- Leads clean air from a robot vacuum's filter to its fan.
- Datum: floor under the robot's centre; x left, y rearward.
- Filter window in the bin's rear wall: x -52 to 30, z 31 to 65. The wall is at y 94 at z 72 and leans forward 0.6° downward; a 3 mm foam gasket seals it.
- Fan: inlet at (-101, 82), facing down at z 39.6, on a 3 mm foam ring.
- Fan screws: (-133.4, 93.8) and (-81.2, 53.7); one more boss at (41.5, 113). All boss tops at z 35.5.
- Chassis floor: flat at z 23.5, without openings.
- Room: rear wall at y 118.4, deck at z 72. The bin's bay fills x over -70 ahead of y 95.
- Suction up to 8,000 Pa.
- 300,000 a year.

A closed tube can't be moulded in one piece along this path, so I leave the bottom open and let the chassis' floor close it. The duct is a hood that stands 1 mm above the floor on a foam gasket, and its own vacuum pulls it down.

A tall box, up to z 70, stands behind the filter. From its foot a low channel, 37.5 at the top, runs across under the fan. The box's front leans back 0.6°, which is its draft and matches the bin's lean, so the gap stays 2.3 mm over the full height and squeezes the 3 mm gasket evenly.

Walls are 2 mm ABS, injection moulded; one slide opens the filter window. The weakest wall is the tall box's rear one, 44 mm high and free at its foot. Even hung from the roof alone it would see 3 × 0.008 × (44/2)² = 12 MPa at full suction. It would then bow in by 0.008 × 44⁴ / (8 × 2300 × 0.67) = 2.4 mm; the box's ends hold it better than that, but the seal at its foot has to be tested.

Three ears rest on the chassis' bosses. Two carry round pads, 6 mm across, that set the fan's height, so its foam ring is squeezed to 2.1 mm.

The part in build123d (millimetres):

```python
"""Air duct. Leads from the filter down and across to the fan's inlet; it stands on a gasket on the chassis' floor, which closes it."""

from math import acos, atan2, cos, degrees, hypot, radians, sin
from build123d import *

ADD, CUT, KEEP = Mode.ADD, Mode.SUBTRACT, Mode.INTERSECT


def step(start, length, angle):
    return start[0] + length * cos(radians(angle)), start[1] + length * sin(radians(angle))


WALL = 3
THIN = 2
STEEP = 0.6
CLEAR = 3.2
FOAM_GAP = 1
FAR = 200  # beyond the body
RIM_Z = 20.5
REAR_FLOOR = RIM_Z + WALL
DUCT_FOOT = REAR_FLOOR + FOAM_GAP
FILTER_X = (-52, 30)
FILTER_Z = (31, 65)
DUCT_Y = 95.75
FAN = (-101, 82)
FAN_Z = 39.6
FAN_DUCT_TOP = 37.5
FAN_SCREWS, PLENUM_SCREW, PLENUM_X = [step(FAN, 34.5, angle) for angle in (160, 305)], (41.5, 113), (-68, 36)


def rect(x0, x1, y0, y1, r=0):
    with BuildSketch() as sketch:
        with Locations(((x0 + x1) / 2, (y0 + y1) / 2)):
            Rectangle(abs(x1 - x0), abs(y1 - y0))
        if r:
            fillet(sketch.vertices(), r)
    return sketch.sketch


def outline(points, r=0, grow=0):
    """A polygon, moved out by grow, with rounded corners."""
    turn = sum(a[0] * b[1] - a[1] * b[0] for a, b in zip(points, [*points[1:], points[0]]))
    with BuildSketch() as sketch:
        Polygon(*(points if turn > 0 else points[::-1]), align=None)
        if grow:
            offset(amount=grow, kind=Kind.INTERSECTION)
        if r:
            fillet(sketch.vertices(), r)
    return sketch.sketch


def discs(d, *spots):
    with BuildSketch() as sketch:
        with Locations(*(spots or [(0, 0)])):
            Circle(d / 2)
    return sketch.sketch


def belt(circles, grow=0):
    """The outline of a belt round circles (x, y, r), taken anticlockwise."""
    circles = [(x, y, r + grow) for x, y, r in circles]
    pairs = list(zip(circles, [*circles[1:], circles[0]]))
    normals = [degrees(atan2(b[1] - a[1], b[0] - a[0]) - acos((a[2] - b[2]) / hypot(b[0] - a[0], b[1] - a[1]))) for a, b in pairs]
    with BuildSketch() as sketch:
        with BuildLine():
            for k, (a, b) in enumerate(pairs):
                CenterArc(a[:2], a[2], normals[k - 1], (normals[k] - normals[k - 1]) % 360)
                Line(step(a, a[2], normals[k]), step(b, b[2], normals[k]))
        make_face()
    return sketch.sketch


def prism(sketches, z0, z1, taper=0, mode=ADD, plane=Plane.XY):
    """Extrudes from z0 to z1 along the plane's normal; with a taper it narrows on the way."""
    way = plane.z_dir * (1 if z1 > z0 else -1)
    neutral, solids = Plane(plane.origin + plane.z_dir * z0, z_dir=way), []
    for sketch in sketches if isinstance(sketches, list) else [sketches]:
        for face in (plane.offset(z0) * sketch).faces():
            solid = Solid.extrude(face, way * abs(z1 - z0))
            walls = [wall for wall in solid.faces() if abs(wall.normal_at().dot(way)) < 1e-6]
            solids.append(solid.draft(walls, neutral, taper) if taper else solid)
    add(solids, mode=mode)


def across(sketch, y0, y1, taper=0, mode=ADD):
    """Extrudes an (x, z) sketch from y0 to y1."""
    prism(sketch, -y0, -y1, taper, mode, Plane.XZ)


def grown(box, by):
    x0, x1, y0, y1 = box[:4]
    return x0 - by, x1 + by, y0 - by, y1 + by


LOW_DUCT = [(PLENUM_X[0] + 8, DUCT_Y), (PLENUM_X[0] + 8, 118), (-92, 118), (-124, 98), (-124, 60), (-78, 60), (-72, DUCT_Y)]
PLENUM = (*PLENUM_X, DUCT_Y, LOW_DUCT[1][1])


def duct_ears():
    fan = [belt([(*spot, 3.5), (*step(FAN, 18, degrees(atan2(spot[1] - FAN[1], spot[0] - FAN[0]))), 8)]) for spot in FAN_SCREWS]
    return [*fan, belt([(*PLENUM_SCREW, 3.5), (PLENUM_X[1] - 3, PLENUM_SCREW[1] - 1, 4)])]


plenum, ear = PLENUM, FAN_DUCT_TOP - THIN
with BuildPart() as part:
    prism(rect(*plenum, 3), REAR_FLOOR, FILTER_Z[1] + 5, STEEP)
    prism(outline(LOW_DUCT, 3), REAR_FLOOR, FAN_DUCT_TOP, STEEP)
    prism(duct_ears(), ear, FAN_DUCT_TOP)
    with BuildPart():  # the wall under each ear is drafted the other way
        prism([rect(*grown(plenum, 0.3), 3.3), outline(LOW_DUCT, 3.3, 0.3)], ear, REAR_FLOOR, STEEP)
        prism(duct_ears(), ear, REAR_FLOOR, STEEP, KEEP)
    prism(discs(6, *FAN_SCREWS), FAN_DUCT_TOP, FAN_Z)
    prism(rect(*grown(plenum, -THIN), 1.5), REAR_FLOOR, FILTER_Z[1] + 3, STEEP, CUT)
    prism(outline(LOW_DUCT, 1.5, -THIN), REAR_FLOOR, ear, STEEP, CUT)
    prism([discs(30, FAN), discs(CLEAR, *FAN_SCREWS, PLENUM_SCREW)], ear, FAN_Z, mode=CUT)
    across(rect(*FILTER_X, *FILTER_Z, 2), DUCT_Y - 1, DUCT_Y + 4, mode=CUT)
    prism(rect(-FAR, FAR, 0, FAR), 0, DUCT_FOOT, mode=CUT)

result = part.part
```
